The turns of a transformer's load winding climb as a helix, so the ends of each layer need packing against the flat supports above and below the coil. A layer is 7.2 mm thick, its turns are 8.2 mm high and average 468 mm round, and its end turn starts at the front, 16 mm from the support; this packing goes between the support and the long side where that turn is three quarters of the way round, a side whose straight part is 130 mm in the inner layer and longer in the outer one. Tube and papers stop 2 mm short of the supports and must stay unpressed, a 3 g bump puts about 20 N on each piece, the winding may run 150 K above a 40 °C room, and 24,000 are needed a year.

The packing has to turn a sloping end turn into a level face. Three quarters of a turn adds 0.75 x 8.2 = 6 mm to the 16 mm at the start, so the mean height is 22 mm. The slope is 8.2 mm in 468 mm, or 1 degree, which makes the piece 23.1 mm high at one end and 20.9 mm at the other. A level-topped strip would touch the turn at one end only.

It is 130 mm long, the straight part of the inner layer's side, so one piece fits both layers without meeting a corner. Its 7.2 mm thickness matches the layer: the whole width of the turn is carried, and nothing stands out into the paper beside it.

Pultruded glass-polyester of a grade for this heat insulates and stays stiff. The pieces are sliced from flat stock by square and slanted cuts in turn, so each slanted cut makes the sloping face of two pieces.

The model, in CadQuery:

```python
"""High secondary filler."""

from math import radians, tan
import cadquery as cq

FILLER_L = 130
SECONDARY_FILLERS = (18, 22, 1)
SECONDARY_T = 7.2
BOTH = (-1, 1)
HIGH = 1
sizes = SECONDARY_FILLERS
which = HIGH
thick = SECONDARY_T

height, rise = sizes[which], -BOTH[which] * FILLER_L / 2 * tan(radians(sizes[-1]))
filler = (
    cq.Workplane("YZ")
    .polyline([
        (-FILLER_L / 2, 0),
        (FILLER_L / 2, 0),
        (FILLER_L / 2, height + rise),
        (-FILLER_L / 2, height - rise),
    ])
    .close()
    .extrude(thick / 2, both=True)
)

result = filler
```
